We need the plate that closes the underside of a three-arm robot base and holds the bearing of its central shaft. Datum: the robot's axis and the plate's top face. For each arm, 120° apart, x runs outward and y along the shoulder axis.

- Bracket feet, 20 mm thick, stand on top along y −47 from x 60 to 220, with M8 threads at x 75, 122 and 205. A Ø6 dowel stands 10 mm down at x 170. Another plate already fixes the brackets lengthwise.
- The arm swings beyond x 73, between y −37 and 49.
- A stop block bears on the face at x 73 through a 2 mm panel, held by M6 screws at y −12 and 30, 8 mm down. It can push inward with 11 kN.
- Bearing 25 × 41 × 8, underside 14 mm down, under a ring Ø58 × 3 with six M3 on Ø50.
- Covers hang below on M5 screws at (100, −66), (100, −124), (208, −66), (208, −124) and (51.4, −122.9).

200 a year.

Three wings joined at the middle cover the bracket feet and the cover screws and leave the arms' slots open. I mill the plate from 6061, 16 mm thick. That leaves 5 mm above and below the M6 threads in the slot's edge, and 7.5 mm under the bracket screws' heads, which are sunk from below.

The stop's 11 kN goes straight into that edge, so its screws carry little of it. The sharp inner corner of each slot is relieved with a 6 mm radius for the cutter.

The bearing drops in from above onto a 2 mm lip. Its seat is 7.8 mm deep, so the ring stands 0.2 mm proud and the retainer clamps it. The retainer lies in a Ø59 recess.

Each bracket dowel enters a slot 3 mm longer than it is wide. It fixes the bracket sideways without fighting the other plate over length. The cover screws get M5 threads right through.

The model, in build123d:

```python
"""Lower plate. z = 0 is its underside."""

import math
from build123d import *

ARM_AZIMUTHS = (-90, 30, 150)
SHOULDER_R = 140
PITCH = {3: 0.5, 4: 0.7, 5: 0.8, 6: 1, 7: 0.75, 8: 1.25, 10: 1.5, 12: 1.75, 20: 1.5, 25: 1.5}
TAP_DRILL = {3: 2.5, 4: 3.3, 5: 4.2, 6: 5, 8: 6.8, 10: 8.5, 12: 10.2, 20: 18.5, 25: 23.5}
CLEAR = {3: 3.4, 4: 4.5, 5: 5.5, 6: 6.6, 8: 9, 10: 11, 12: 13.5}
CBORE = {4: 8, 6: 11, 8: 14, 10: 17}
CBORE_DEPTH = {4: 4.5, 8: 8.5, 10: 10.5}
DRILL_ANGLE = 140
LEAD_IN = 0.5
DOWEL = 6
DOWEL_LENGTH = 20
SLOT_PLAY = 0.08
DOWEL_FLOAT = 3
LOWER_THICK = 16
SLOT_SIDE = -37
SLOT_BACK = 73
BRACKET_THICK, BRACKET_WIDTH = 20, 160
BRACKET_Y = SLOT_SIDE - BRACKET_THICK / 2
PLATE_R = SHOULDER_R + BRACKET_WIDTH / 2
PLATE_INNER, PLATE_SHOULDER, CORNER_RELIEF, PLATE_CORNER = 18, -108, 6, 8
LOWER_TAIL = [(44, -136), (44, PLATE_SHOULDER), (PLATE_INNER, PLATE_SHOULDER)]  # carries both legs of the cover
BRACKET_SCREWS = [(SHOULDER_R + x, BRACKET_Y) for x in (-65, -18, 65)]
HOLE_DOWEL, SLOT_DOWEL = ((SHOULDER_R + x, BRACKET_Y) for x in (-30, 30))
FLAP_SCREWS, INNER_FLAP_SCREW = [(x, y) for x in (100, 208) for y in (-66, -124)], (39, 18)
STOP_SCREWS = (-12, 30)
STOP_SCREW_Z = LOWER_THICK / 2
LOBE_FACE, LOBE_R, LOBE_END_Y, LOBE_SPLAY = 250, 113, -342, 3
LOBE_X = LOBE_FACE - LOBE_R
SEAM = 0.1
BOWL_Y = -143
BEARING_D = 41
BEARING_WIDTH = 8
BEARING_LIP = 2
LIP_BORE = 36
BEARING_SEAT = BEARING_WIDTH - 0.2  # the ring stands proud, so that the retainer clamps it
RETAINER_PCD = 50
RETAINER_RECESS = 59
RETAINER_TAP = 6


def sin(a):
    return math.sin(math.radians(a))


def cos(a):
    return math.cos(math.radians(a))


def tan(a):
    return math.tan(math.radians(a))


def polar(r, a):
    return (r * cos(a), r * sin(a))


def ring(d, count, start=0):
    """Points on a pitch circle."""
    return [polar(d / 2, start + 360 * k / count) for k in range(count)]


def turn(point, a):
    return (point[0] * cos(a) - point[1] * sin(a), point[0] * sin(a) + point[1] * cos(a))


def thrice(points):
    """Points of one arm's frame, for all three arms."""
    return [turn(p, a) for a in ARM_AZIMUTHS for p in points]


def half_section(points):
    """A closed outline of (radius, z) points, to be revolved about Z."""
    return Face(Wire.make_polygon([(r, 0, z) for r, z in points]))


def revolved(points):
    return Solid.revolve(half_section(points), 360, Axis.Z)


def point_length(d):
    return d / 2 / tan(DRILL_ANGLE / 2)


def tap_drill_depth(m, depth):
    return depth + math.ceil(3 * PITCH[m])


def tap_drill_short(m, depth):
    """The least that a bottoming tap needs."""
    return depth + 2 * PITCH[m]


def tapped(m, depth, drill_depth=tap_drill_depth):
    """A blind tapped hole down from z = 0."""
    core, floor = TAP_DRILL[m] / 2, drill_depth(m, depth)
    return revolved([(0, 0), (m / 2, 0), (m / 2, -depth), (core, -depth), (core, -floor), (0, -floor - point_length(2 * core))])


def through(d, depth):
    return revolved([(0, 0), (d / 2, 0), (d / 2, -depth), (0, -depth)])


def seat(d, depth):
    """A flat-bottomed bore down from z = 0, with its lead-in."""
    return revolved([(0, 0), (d / 2 + LEAD_IN, 0), (d / 2, -LEAD_IN), (d / 2, -depth), (0, -depth)])


def slot_outline(dowel, wider=0):
    with BuildSketch() as outline:
        SlotOverall(dowel + SLOT_PLAY + DOWEL_FLOAT + wider, dowel + SLOT_PLAY + wider)
    return outline.sketch


def dowel_slot(dowel=DOWEL, length=DOWEL_LENGTH):
    """A slot along X for the free half of a dowel, down from z = 0, with its lead-in."""
    with BuildPart() as slot:
        extrude(Rot(180, 0, 0) * slot_outline(dowel), amount=length / 2 + LEAD_IN)
        extrude(Rot(180, 0, 0) * slot_outline(dowel, 2 * LEAD_IN), amount=LEAD_IN, taper=45)
    return slot.part


def counterbored(m, depth, floor=None):
    floor = floor or CBORE_DEPTH[m]
    return revolved([(0, 0), (CBORE[m] / 2, 0), (CBORE[m] / 2, -floor), (CLEAR[m] / 2, -floor), (CLEAR[m] / 2, -depth), (0, -depth)])


def holes(tool, points, z=0, plane=Plane.XY):
    """Cuts the tool from the part being built, at each point of the plane."""
    add([plane.location * Pos(x, y, z) * tool for x, y in points], mode=Mode.SUBTRACT)


def from_below(points):
    """The same points for Plane.YX, whose holes go upward."""
    return [(y, x) for x, y in points]


def corners_at(sketch, points):
    return [sketch.vertices().sort_by_distance((*p, 0))[0] for p in points]


CENTRE = [(0, 0)]
RETAINER_SCREWS = ring(RETAINER_PCD, 6)


def pinwheel(shoulder, tail):
    """Outline of the plate: three wings, and between them the arms' slots."""
    root = (PLATE_INNER, -(SLOT_BACK + PLATE_INNER * sin(30)) / cos(30))
    tips = [(PLATE_R, SLOT_SIDE), (PLATE_R, shoulder), *tail]
    wing = [(SLOT_BACK, SLOT_SIDE), *tips, root]
    with BuildSketch() as outline:
        Polygon(*[turn(p, a) for a in ARM_AZIMUTHS for p in wing[::-1]], align=None)
        fillet(corners_at(outline, thrice([*tips, root])), PLATE_CORNER)
        with Locations(*thrice([(SLOT_BACK + CORNER_RELIEF * 0.65, SLOT_SIDE + CORNER_RELIEF * 0.65)])):
            Circle(CORNER_RELIEF, mode=Mode.SUBTRACT)
    return outline.sketch


def lower_outline():
    return pinwheel(LOWER_TAIL[0][1], LOWER_TAIL)


STOP_HOLES = [(y, STOP_SCREW_Z) for y in STOP_SCREWS]
STOP_TAP = 17
LOWER_RECESS_Z = BEARING_LIP + BEARING_SEAT


def bearing_housing(top, floor):
    """Cuts the recess of a retainer, its threads, and under it the bearing's seat and lip."""
    holes(through(RETAINER_RECESS, top - floor), CENTRE, top)
    holes(seat(BEARING_D, BEARING_SEAT), CENTRE, floor)
    holes(through(LIP_BORE, BEARING_SEAT + BEARING_LIP), CENTRE, floor)
    holes(tapped(3, RETAINER_TAP, tap_drill_short), RETAINER_SCREWS, floor)


def inner_face(y, inset=0):
    """X of the inner face of the cover round an arm's drive (a lobe); the face splays toward the robot's middle."""
    return LOBE_X - (LOBE_R - inset) / cos(LOBE_SPLAY) - (y - LOBE_END_Y) * tan(LOBE_SPLAY)


LEG_Y = BOWL_Y + SEAM
WALL_SCREWS = [*FLAP_SCREWS, tuple(a + b for a, b in zip((inner_face(LEG_Y), LEG_Y), turn(INNER_FLAP_SCREW, LOBE_SPLAY)))]

with BuildPart() as plate:
    extrude(lower_outline(), amount=LOWER_THICK, dir=(0, 0, 1))
    bearing_housing(LOWER_THICK, LOWER_RECESS_Z)
    holes(counterbored(8, LOWER_THICK), from_below(thrice(BRACKET_SCREWS)), 0, Plane.YX)
    holes(through(5, LOWER_THICK), thrice(WALL_SCREWS), LOWER_THICK)
    for a in ARM_AZIMUTHS:
        holes(tapped(6, STOP_TAP), STOP_HOLES, SLOT_BACK, Plane.YZ.rotated((0, 0, a)))
        holes(dowel_slot(), [SLOT_DOWEL], LOWER_THICK, Plane.XY.rotated((0, 0, a)))

result = plate.part
```
